Design the upright shaft of a slurry pump, 200 a year, that hangs from two bearings above the water, with a belt pulley on top and the impeller in abrasive water below. Heights count from the lower bearing's underside: 6206 bearings (bore 30, width 16) start at 0 and 104 mm; a seal sleeve, bore 30, lies from −27.5 to −1.5; a rubber slinger from −38 to −33; the casing cover's Ø30 bore from −235 to −216; the impeller hub (bore 20, key 6 × 6 × 20) from −266 to −238, over a 5 mm washer and an M12 nut; the pulley (bore 24, key 8 × 7 × 25) from 145 to 180. It turns at 1,420 rpm, and debris caught at the Ø168 impeller's rim turns the motor's 17 N·m peak into 202 N sideways.

The impeller hangs 260 mm below the middle of the lower bearing, so the shaft has to be stiff. At Ø28, 202 N bends the shaft by 202 × 260² × 364 / (3 × 193,000 × 30,200) = 0.3 mm at the hub, and the cover's bore leaves 1 mm all round.

It is turned from stainless 316, as its lower end stands in water, and is 468 mm long. Both bearing seats are ground between centres, so they share one axis. A Ø36 collar between the bearings and a circlip outside each fix their inner rings. Beside each seat the shaft drops to Ø29.96, so a bearing slides freely until it reaches its seat; the seal sleeve sits on the lower of these lands.

The slinger snaps into a Ø26 groove. Each end has a keyway, and the lower one an M12 thread that draws the hub against the shoulder.

CAD program (CadQuery, mm):

```python
"""Pump shaft."""

import math
import cadquery as cq


def tan(a):
    return math.tan(math.radians(a))


DECK_Z = 660
DECK_T = 6
DECK_TOP = DECK_Z + DECK_T
BEARING_BORE = 30
BEARING_W = 16
BEARING_Z = (536, 640)
SHAFT_GROOVE = (28.6, 1.6)
SHAFT_D, SHAFT_COLLAR, SHAFT_SEAT, SHAFT_LAND, HUB_PLAY = 28, 36, BEARING_BORE + 0.01, BEARING_BORE - 0.04, 0.02  # seats 30 k5
SEAT_RELIEF, CENTRE_HOLE = (29.4, 2.5), 5
SLINGER_Z = 498
SLINGER_T = 5
SLINGER_SEAT = 26
HUB_Z = 270
HUB_H = 28
HUB_BORE = 20
SHAFT_TIP, TIP_RELIEF = HUB_Z - 22, (9.4, 4)
PULLEY_Z = 681
PULLEY_W = 35
PULLEY_BORE = 24
SHAFT_TOP = PULLEY_Z + PULLEY_W


def turned(*profile):
    """A solid of revolution about z through the points (radius, z)."""
    return cq.Workplane("XZ").polyline(profile).close().revolve(360, (0, 0, 0), (0, 1, 0))


def groove(root, low, high):
    """The room of a groove round z."""
    return cq.Workplane("XY", origin=(0, 0, low)).circle(root / 2 + 10).circle(root / 2).extrude(high - low)


def make_key(width, height, length):
    """DIN 6885 A, lying along z with its underside on x = 0."""
    return cq.Workplane("YZ").slot2D(length, width, 90).extrude(height)


PULLEY_KEY, PULLEY_KEY_AT = (8, 7, 25), (PULLEY_BORE / 2 - 4, 0, PULLEY_Z + 19)
HUB_KEY, HUB_KEY_AT = (6, 6, 20), (HUB_BORE / 2 - 3.5, 0, HUB_Z + HUB_H / 2)
COLLAR_ENDS = (BEARING_Z[0] + BEARING_W, BEARING_Z[1])
CLIP_GROOVES = [(SHAFT_GROOVE[0], z, z + SHAFT_GROOVE[1]) for z in (BEARING_Z[0] - SHAFT_GROOVE[1], BEARING_Z[1] + BEARING_W)]
SEAT_RELIEFS = [(SEAT_RELIEF[0], z, z + SEAT_RELIEF[1]) for z in (COLLAR_ENDS[0] - SEAT_RELIEF[1], COLLAR_ENDS[1])]
THREAD_RELIEF = (TIP_RELIEF[0], HUB_Z + 1 - TIP_RELIEF[1], HUB_Z + 1)
SLINGER_GROOVE = (SLINGER_SEAT, SLINGER_Z, SLINGER_Z + SLINGER_T)
LAND_ENDS = (SLINGER_Z + SLINGER_T, DECK_TOP - 2)


def shaft_outline(stock):
    """The shaft as turned, with stock on what is ground; its heights are those over the floor."""
    body, collar, seat = SHAFT_D / 2, SHAFT_COLLAR / 2, SHAFT_SEAT / 2 + stock
    land = seat if stock else SHAFT_LAND / 2
    lead = (land - body) / tan(15)  # for the wear sleeve and the bearings
    hub, pulley = (HUB_BORE - HUB_PLAY) / 2, (PULLEY_BORE - HUB_PLAY) / 2
    (low, high), (first, last), centre = COLLAR_ENDS, LAND_ENDS, CENTRE_HOLE / 2 / tan(30)
    lower_clip, upper_clip = [(a + b) / 2 for _, a, b in CLIP_GROOVES]
    return turned((0, SHAFT_TIP + centre), (CENTRE_HOLE / 2, SHAFT_TIP), (4.5, SHAFT_TIP), (6, SHAFT_TIP + 1.5), (6, HUB_Z + 1),  # M12
                  (hub - 1, HUB_Z + 1), (hub, HUB_Z + 2), (hub, HUB_Z + HUB_H), (body - 0.5, HUB_Z + HUB_H), (body, HUB_Z + HUB_H + 2),
                  (body, first), (land, first + lead), (land, lower_clip), (seat, lower_clip), (seat, low), (collar, low),
                  (collar, high), (seat, high), (seat, upper_clip), (land, upper_clip), (land, last - lead), (body, last), (body, PULLEY_Z),
                  (pulley, PULLEY_Z), (pulley, SHAFT_TOP - 1), (pulley - 1, SHAFT_TOP), (CENTRE_HOLE / 2, SHAFT_TOP), (0, SHAFT_TOP - centre))


shaft = shaft_outline(0)
for sizes in (*CLIP_GROOVES, *SEAT_RELIEFS, THREAD_RELIEF, SLINGER_GROOVE):
    shaft = shaft.cut(groove(*sizes))
shaft = shaft.cut(make_key(*PULLEY_KEY).translate(PULLEY_KEY_AT)).cut(make_key(*HUB_KEY).translate(HUB_KEY_AT))

result = shaft
```
